Shelves in our incubator rest on its two side walls. Please design that wall; each cabinet has two, 3,000 a year, and one part for both sides would be best.

It is welded flush into an opening in the drawn chamber, 434 mm high and 424 mm deep with 10 mm corners. The chamber is 1 mm stainless steel 304 and 560 mm wide inside. The seam will be ground and polished.

Three shelves, 557 mm wide and 448 mm deep, are moved between levels at most 100 mm apart. The lowest level is 34 mm above the opening's lower edge. A shelf weighs up to 130 N loaded. Over its rear 160 mm it has upright ears, 50 mm high and 1.5 mm from the walls. These should catch under something when the shelf is half drawn, so that it can't tip.

Air is humid, cleaning is with 70 % ethanol, and sterilising reaches 180 °C.

Loose racks would add pieces to clean, so the ledges are pressed into the wall itself. It is 1 mm 304, like the chamber, so the two weld and polish as one surface.

Each wall has six levels of three beads. With its edge rounded, a bead is about 96 mm long and 12 mm proud, and a centred shelf overlaps it by 10.5 mm. Its top is a level ledge with a 3 mm rounded edge. Below, it slopes back into the wall within about 27 mm, to wipe clean and to suit the press tool. A 3 mm radius runs all round each bead's foot, since in a sharp corner the sheet would tear in the press and dirt would stay. The shelf's lower edges are bent to the same radius outside, so they clear it and the shelf lies flat on the ledge.

The same slope stops tipping. At a pitch of 75 mm, a centred shelf's ears pass about 1.5 mm under the beads above and catch there when the shelf tilts. If the shelf has slid against one wall, its ear meets the beads there, which are still 0.7 mm proud at that height, and the shelf must be nudged back. The top level has no beads above it, so a shelf there can still tip. No shelf may therefore go there, and the incubator's instructions must say so: the top beads serve only as the catch for the level below. Five levels remain for the three shelves.

With the radius round their foot, the beads stay about 7 mm from the edge, which leaves a flat border for the seam. They are symmetrical from front to back, so one part fits both sides.

CAD program (CadQuery, mm):

```python
"""Side wall. The origin is the middle of its back; x runs along its depth, y up, and the chamber lies toward -z.

BEAD_Y, LEVELS and WALL_AT are places in the cabinet: depths from the front frame's face, and heights from the floor
that the cabinet stands on. The opening's lower edge is at a height of 266 there, and at y = -217 here.
"""

import cadquery as cq

SHEET = 1
BEAD_L, BEAD_H, BEAD_PROUD, BEAD_SLOPE, BEAD_Y = 102, 30, 14, 28, (100, 245, 390)
BEAD_SUNK = 5  # the bead's axis lies behind the wall, so that its slope runs out there
FOOT_R = 3  # round the bead's foot, on the chamber's side
LEVELS = [300 + 75 * i for i in range(6)]  # the top one is only a catch: no shelf
WALL_L, WALL_H, WALL_R, WALL_AT = 424, 434, 10, (BEAD_Y[1], 483)


def bead(inset):
    """A shelf bead that hangs under z = 0, with its ledge on y = 0; inset gives its hollow side."""
    upper_half = cq.Workplane("XY").box(
        2 * BEAD_L, 2 * BEAD_L, BEAD_L, centered=(True, True, False)
    )
    return (
        cq.Workplane("XZ")
        .workplane(offset=inset)
        .center(0, BEAD_SUNK)
        .slot2D(BEAD_L - 3 * inset, 2 * (BEAD_PROUD + SHEET + BEAD_SUNK) - 3 * inset)
        .extrude(BEAD_H - 2 * inset, taper=BEAD_SLOPE)
        .faces(">Y")
        .edges()
        .fillet(3 - inset)
        .cut(upper_half)
    )


def beads(inset):
    """The beads of all shelves, in their places on the wall."""
    shape = bead(inset).val()
    return (
        cq.Workplane("XY")
        .pushPoints([(y - WALL_AT[0], z - WALL_AT[1]) for y in BEAD_Y for z in LEVELS])
        .eachpoint(lambda loc: shape.moved(loc))
    )


def feet(z):
    """Selects the edges round the beads' feet on the sheet's face at z, without its rim."""
    x, y = WALL_L / 2 - 5, WALL_H / 2 - 5
    return cq.selectors.BoxSelector((-x, -y, z - 0.1), (x, y, z + 0.1))


result = (
    cq.Workplane("XY")
    .rect(WALL_L - 0.1, WALL_H - 0.1)
    .extrude(-SHEET)
    .edges("|Z")
    .fillet(WALL_R)
    .union(beads(0))
    .cut(beads(SHEET))
    .edges(feet(-SHEET))
    .fillet(FOOT_R)
    .edges(feet(0))
    .fillet(FOOT_R + SHEET)
)
```
